A robot's drive wheel slides onto a keyed axle and is held there by one screw in the axle's end. This part lets that screw hold the wheel. The datum is the axle's end face.

- The axle is 25 mm in diameter, with a central M10 thread.
- The wheel's hub face stands 2 mm beyond the axle's end. Its bore is 25 mm, with a keyway that reaches 15.8 mm from the centre.
- The screw is a socket-head M10 on a wedge-locking washer 16.6 mm across.
- The recess round the hub is 100 mm across.
- Sideways pull on the wheel is up to 680 N (970 N at a grip of 0.7).
- The wheel comes off for service; floors are wet-cleaned.
- 600 a year.

The screw's own washer, 16.6 mm across, would drop into the 25 mm bore. A larger disc has to bridge that bore and press on the hub.

It is 40 mm in diameter. That leaves about 4 mm of contact even where the keyway cuts into the hub face, and plenty of room in the recess for fingers. Because the hub stands 2 mm proud of the axle, the disc clamps the wheel and never bottoms on the axle. It must stay flat over the bore, so it is 5 mm thick, and the screw is tightened to 20 N m and no more. That clamps the wheel with about 10 kN, far above the sideways pull of 680 N, and bends the disc with 10 000 × (12.5 − 6.7) / 2π = 9200 N mm on each side of its hole. The disc yields right through at 14.5 × 5² / 4 × 235 = 21 300 N mm. A class 8.8 screw tightened fully pulls about 27 kN, which makes 24 900 N mm and would dish it.

The 11 mm hole clears the M10 screw. The faces are plain, so it fits either way round.

Laser-cut S235 plate needs no turning for a shape this simple. The discs are tumbled to remove burrs and zinc-plated against wet floors.

CAD program (CadQuery, mm):

```python
"""Wheel washer. Its face on the hub is at z = 0, 2 mm beyond the axle's end; z points outward."""

import cadquery as cq

WASHER_T = 5
CLEARANCE = {3: 3.4, 4: 4.5, 5: 5.5, 6: 6.6, 8: 9, 10: 11}

bore = CLEARANCE[10]
d = 40
length = WASHER_T

result = cq.Workplane("XY").circle(d / 2).circle(bore / 2).extrude(length)
```
